The outlet fitting of a glass column seals on the bare tube with a rubber sleeve, which a finger-tight nut squeezes. Between nut and rubber a pressure piece is needed, so that the turning nut does not twist the rubber.

Heights are from the floor on which the rubber stands.

- Tube: 7 mm glass on the axis.
- Rubber sleeve: 7 mm bore, 10 mm outside, 5 mm high when free.
- Recess in the fitting: 10 mm diameter, with its rim at 7 mm.
- Nut: a flat inner floor with a 7.5 mm hole. Starting from the free rubber, it must have at least 1 mm of travel before it meets the rim.
- Gas at 450 kPa pushes the rubber up with 0.45 × π/4 × (10² - 7²) = 18 N.
- The piece slides freely by hand, and must not scratch the glass.
- Petrol and alcohol may reach it.
- 400 a year.

What matters here is low friction beside rubber and glass, and resistance to petrol and alcohol. PTFE gives both, and a plain ring of this size is turned from bar at 400 a year without tooling.

The ring is 3.5 mm high. The free rubber ends at 5 mm, so the ring's top stands at 8.5 mm, 1.5 mm above the rim. The nut therefore bears on the ring alone, and has 1.5 mm of travel before it meets the rim. The rubber itself gives far less, for it fills the room between glass and recess, and hardly changes its volume: 0.3 mm of squeeze, 40 mm² × 0.3 mm = 12 mm³, would fill the gaps round the ring, which hold 12 mm³, as the outer one ends at the rim. It seals by the nut's pressure, and the rest of the travel is there for tolerances and wear. A ring of 2 mm would lie flush and squeeze nothing.

Its outside is 9.9 mm in the 10 mm recess, and its bore 7.2 mm round the 7 mm tube. It slides by hand, yet the gaps of 0.05 and 0.1 mm on each side are too narrow for the rubber to creep into easily.

Both outer edges have 0.2 mm chamfers, so the ring enters the recess without catching.

The part in OpenSCAD (millimetres):

```openscad
// Gland ring. Stands proud of the fitting's rim, so that the nut presses the rubber onto the glass.
// z = 0 is its underside, which lies on the free rubber, 5 mm above the recess's floor.

$fn = 96;

TIP_GLAND_D = 10;
TIP_SOCKET_D = 7.2;
GLAND_RING_H = 3.5;

RING_D = TIP_GLAND_D - 0.1;
CHAMFER = 0.2;

module ring() {
    r = RING_D / 2;
    bore_r = TIP_SOCKET_D / 2;

    rotate_extrude()
        polygon([
            [bore_r, 0],
            [r - CHAMFER, 0],
            [r, CHAMFER],
            [r, GLAND_RING_H - CHAMFER],
            [r - CHAMFER, GLAND_RING_H],
            [bore_r, GLAND_RING_H]
        ]);
}

ring();
```
